The horn turns a micro servo's rotation into the stroke of a helicopter's pushrod. Datum: the output axis, Z from the lowest level where the horn may turn (mm).
- Output: hardened steel end with 20 straight ridges, 2.55 at the root and 2.9 across, up to Z 2.7, tapped M1.6. The screw's head is 3 across. The fit must have no slack.
- At 6.6 from the axis it carries a steel ball stud: M1.4 shank 2.75 long, with a cone 1.5 across where it meets the collar, collar 2.2 across, ball centre 1.9 above its seat and at Z 5.6.
- The stud's brass nut is 2.5 across flats and 1 thick; it must not turn while the stud is tightened.
- Pushrod force: 11.8 N at worst, square to the arm.
- Swept room: 11 radius. Outdoor use.
- 200,000 a year.

The ball's height puts the horn's top at Z 3.7. I mould it in acetal, which is stiff, takes up little water and grips a press fit well.

The socket is moulded 0.02 mm under the ridges' size, so it pushes on tight and adds no slack. A 1 mm roof over it takes the screw's clamp. The hub is 5.5 mm across.

The arm's neck is 3.4 × 1.5 mm. At the hub's edge the pushrod bends it with 11.8 × 3.85 = 45 N mm, or 16 MPa, and the raised ball adds similar shear by twist. Acetal bears both.

Threads in plastic would loosen under a working ball, so the tip has a hexagon pocket behind it that grips the nut. It leaves 1.55 mm of plastic for the stud to clamp, and the shank then reaches right through the nut. The tip is 4.3 mm across, which keeps 0.7 mm outside the pocket's corners.

The model, in build123d:

```python
"""Horn."""

import math
from build123d import *

UP = (Align.CENTER, Align.CENTER, Align.MIN)
EDGE = 0.2  # round on the outside edges
SLIP_PLAY = 0.02
PRESS = 0.02  # on the diameter, of metal in plastic
END_PLAY = 0.05  # round the stud's cone, on the radius
LEAD_IN = 0.15
SPLINE_TEETH, SPLINE_ROOT, SPLINE_D = 20, 2.55, 2.9
# SPLINE_TOP and HORN_FOOT are heights from the servo's base; the model's Z 0 is the horn's foot, the brief's datum
SPLINE_TOP = 22.6
HORN_FOOT, HORN_H = 19.9, 3.7
HUB_D, HUB_DRAFT = 5.5, 4
TIP_D, TIP_H, TIP_DRAFT = 4.3, 2.8, 1
NECK_WIDE, NECK_BLEND = 3.4, 1.5
NECK_H = 1.5
REACH = 6.6
THREAD_CLEAR = 1.7
STUD_D = 1.4
NUT_AF = 2.5
NUT_SEAT = 1.55
STUD_WIRE = 1.5  # across the stud's cone, where it meets the collar


def serration(count, root_d, tip_d):
    """Straight ridges round a shaft, one of them on +X."""
    corners = [(root_d, -3 / 8), (tip_d, -1 / 8), (tip_d, 1 / 8), (root_d, 3 / 8)]
    with BuildSketch() as section:
        Polygon(*[Vector(d / 2, 0).rotate(Axis.Z, (k + part) * 360 / count) for k in range(count) for d, part in corners], align=None)
    return section.sketch


def spline(play=0.0):
    return serration(SPLINE_TEETH, SPLINE_ROOT + play, SPLINE_D + play)


with BuildPart() as horn:
    with BuildSketch(Plane.XY.offset(HORN_H)) as arm:
        Circle(HUB_D / 2)
        with Locations((0, REACH)):
            Circle(TIP_D / 2)
        Rectangle(NECK_WIDE, REACH, align=(Align.CENTER, Align.MIN))
        fillet([corner for corner in arm.vertices() if math.isclose(abs(corner.X), NECK_WIDE / 2)], NECK_BLEND)
    extrude(amount=-NECK_H)
    fillet(horn.edges().group_by(Axis.Z)[-1], EDGE)
    for y, d, tall, draft in ((0, HUB_D, HORN_H, HUB_DRAFT), (REACH, TIP_D, TIP_H, TIP_DRAFT)):
        with BuildSketch(Plane.XY.offset(HORN_H - NECK_H)):
            with Locations((0, y)):
                Circle(d / 2)
        extrude(amount=NECK_H - tall, taper=draft)
        fillet([edge for edge in horn.edges(Select.LAST) if math.isclose(edge.center().Z, HORN_H - tall, abs_tol=0.001)], EDGE)
    # Splined socket, moulded under size so that it pushes on tight
    extrude(spline(-PRESS), SPLINE_TOP - HORN_FOOT, mode=Mode.SUBTRACT)
    Cone(SPLINE_D / 2 + LEAD_IN, SPLINE_ROOT / 2 - PRESS, 2 * LEAD_IN, align=UP, mode=Mode.SUBTRACT)
    with Locations((0, 0, HORN_H)):
        Hole(THREAD_CLEAR / 2)
    # The stud's hole, and a pocket that holds its nut against turning
    with Locations((0, REACH, HORN_H)):
        CounterSinkHole((STUD_D + SLIP_PLAY) / 2, STUD_WIRE / 2 + END_PLAY, counter_sink_angle=60)
    with BuildSketch(Plane.XY.offset(HORN_H - NUT_SEAT)):
        with Locations((0, REACH)):
            RegularPolygon((NUT_AF - PRESS) / 2, 6, major_radius=False)
    extrude(amount=-NUT_SEAT, mode=Mode.SUBTRACT)
    with Locations((0, REACH, HORN_H - TIP_H)):
        Cone(NUT_AF / 2 + 2 * LEAD_IN, NUT_AF / 2 - LEAD_IN, 3 * LEAD_IN, align=UP, mode=Mode.SUBTRACT)

result = horn.part
```
